Inlet air drops into a round filter bowl, and we want it spinning before it gets there, so that water is thrown onto the wall. Design the ring that does this. It also seats the top of the filter tube.

Heights are from the lower end of the valve column above. A fixed sleeve, 27.6 mm across, hangs down to −9.5; its end face, from 23.2 to 27.4 mm diameter, is your stop. The filter tube is 30 mm outside and 24 mm inside, with its top at −12.2. A gasket, 29.4 mm outside and 24 mm inside, squeezed to 1.2 mm, lies on it, and both need centring. A screw from below clamps the stack upward.

The bowl's wall is 48 mm across down to −9, then narrows to 41 mm at −12.5. Air flows at up to 5,000 l/min, free air, with water and compressor oil, at 0 to 80 °C. Unfiltered air must not get past the gasket's seat. Quantity: 8,000 a year.

Twelve vanes at 45° turn the falling air into a swirl. They reach out to about 46.5 mm diameter, which leaves under 1 mm to the bowl's wall. All round, that gap still adds up to about 130 mm², against about 490 mm² between the vanes, so roughly a fifth of the air can slip past them. It runs down along the wall, where only the swirl beside it drags it round.

The part is moulded in acetal, which stands up to water and compressor oil. The vane count also suits a simple mould. Seen from above, each vane covers 5 + 1.7 = 6.7 mm of the circle. At the hub the spacing is π·33.2/12 = 8.7 mm, so 2 mm stays open between neighbours. The mould can reach straight down through these gaps, with no slides.

Inside, a 1.5 mm lip fits between the sleeve's end and the gasket, and carries the clamping force directly. Below it a skirt 3.5 mm deep, with a bore of 30.4 mm at its root, centres the gasket and the tube. The skirt's inner root is rounded to 0.65 mm, since a thin wall would crack most easily at a sharp corner.

The model, in FreeCAD:

```python
"""Deflector."""

from math import radians, tan

import FreeCAD as App
import Part
from FreeCAD import Vector

SLEEVE_END = -9.5
DEFLECTOR_SEAT = -11
ORIGIN = Vector(0, 0, 0)
Z = Vector(0, 0, 1)


def prism(corners, way):
    """Extrudes a closed outline along a vector."""
    return Part.Face(Part.makePolygon(corners + corners[:1])).extrude(way)


def turned(profile):
    """Revolves a profile of (radius, height)."""
    corners = [Vector(r, 0, z) for r, z in profile]
    return Part.Face(Part.makePolygon(corners + corners[:1])).revolve(ORIGIN, Z, 360)


VANES, VANE_TOP, VANE_H, VANE_T, VANE_ROOT, VANE_R = 12, -3, 5, 1.7, 15, 23.3

root = 15.2
a, b = (VANE_H - VANE_T) / 2, (VANE_H + VANE_T) / 2
vane = [(-b, VANE_TOP), (-a, VANE_TOP), (b, VANE_TOP - VANE_H), (a, VANE_TOP - VANE_H)]
blade = prism([Vector(VANE_ROOT, y, z) for y, z in vane], Vector(11, 0, 0))

# The vanes' tips lie on a cone that narrows downward; its seam lies between two vanes
envelope = Part.makeCone(VANE_R - 10 * tan(radians(1)), VANE_R, 10, Vector(0, 0, -10))
blade = blade.common(envelope.rotated(ORIGIN, Z, 180 / VANES))
blades = [blade.rotated(ORIGIN, Z, 360 * k / VANES) for k in range(VANES)]

ring = turned([(13.95, VANE_TOP), (16.6, VANE_TOP), (16.6, VANE_TOP - VANE_H), (16.5, DEFLECTOR_SEAT - 3.5), (15.3, DEFLECTOR_SEAT - 3.5),
               (root, DEFLECTOR_SEAT), (12.1, DEFLECTOR_SEAT), (12.1, SLEEVE_END), (13.85, SLEEVE_END)])  # its skirt centres gasket and element
skirt_root = [e for e in ring.Edges
              if isinstance(e.Curve, Part.Circle)
              and abs(e.Curve.Radius - root) < 1e-4
              and abs(e.Curve.Center.z - DEFLECTOR_SEAT) < 1e-4]
ring = ring.makeFillet(0.65, skirt_root)  # the skirt's root

result = ring.fuse(blades).removeSplitter()
Part.show(result)
```
